Background: the hinge shaft of a robot's flipping arm is held at each end by a shoulder screw. The screw passes through a boss that is welded into a sloping frame tube. Two bosses are needed a year.

Requirements:
- The frame tube is 25 mm square with a 2 mm wall and a 16 mm bore. The bore runs along the hinge axis, 18 degrees off square to the tube.
- The shaft's end face is 21 mm inboard of the tube's centre line. Shims of about 0.5 mm fill the gap between shaft and boss.
- The screw has a 10 mm shoulder, 60 long, and its head bears on the boss's outer face. The shoulder's far end enters a socket 21 deep in the shaft and must not bottom.
- Radial load is up to 1.6 kN, with shocks.
- Both bosses must share one axis after welding.

The boss is a plain turned cylinder of S355, which welds well to the frame. Its diameter is 15.8 mm, so it slides into the 16 mm bore and can be lined up before it is tacked.

The screw sets the length. At 40 mm, plus 0.5 of shim, 19.5 mm of the shoulder enters the shaft. That leaves 1.5 mm before it would bottom in the socket. The slanting tube takes up to about 32 mm of the length, so at least 3 mm stands out on each side for a weld, and the screw's head gets a square face.

The 10 mm bore leaves a 2.9 mm wall and carries 1,600 / (10 × 40) = 4 MPa. Welding pulls the tubes about, so the bosses go in with an 8 mm drilled hole, which leaves 1 mm a side; the program draws the finished bore. The pair is then opened out and reamed in line. Chamfers of 0.5 mm help the boss into the tube.

The part in build123d (millimetres):

```python
"""Strut boss. Seats a hinge bolt's shoulder in the tube; the bore is drawn at its finished size, to which the pair is reamed in line after welding, and shims fill the gap to the shaft."""

from build123d import *

Z = Vector(0, 0, 1)
ON_BASE = (Align.CENTER, Align.CENTER, Align.MIN)
HINGE_BOLT_D = 10
STRUT_BOSS_D = 15.8
STRUT_BOSS_L = 40
LEAD_IN = 0.5


def rod(start, way, d, length, mode=Mode.ADD):
    with Locations(Plane(Vector(start), z_dir=way)):
        Cylinder(d / 2, length, align=ON_BASE, mode=mode)


def bore(start, way, d, length):
    rod(start, way, d, length, Mode.SUBTRACT)


with BuildPart() as boss:
    rod((0, 0, 0), Z, STRUT_BOSS_D, STRUT_BOSS_L)
    chamfer(boss.edges().filter_by(GeomType.CIRCLE), LEAD_IN)
    bore((0, 0, 0), Z, HINGE_BOLT_D, STRUT_BOSS_L)

result = boss.part
```
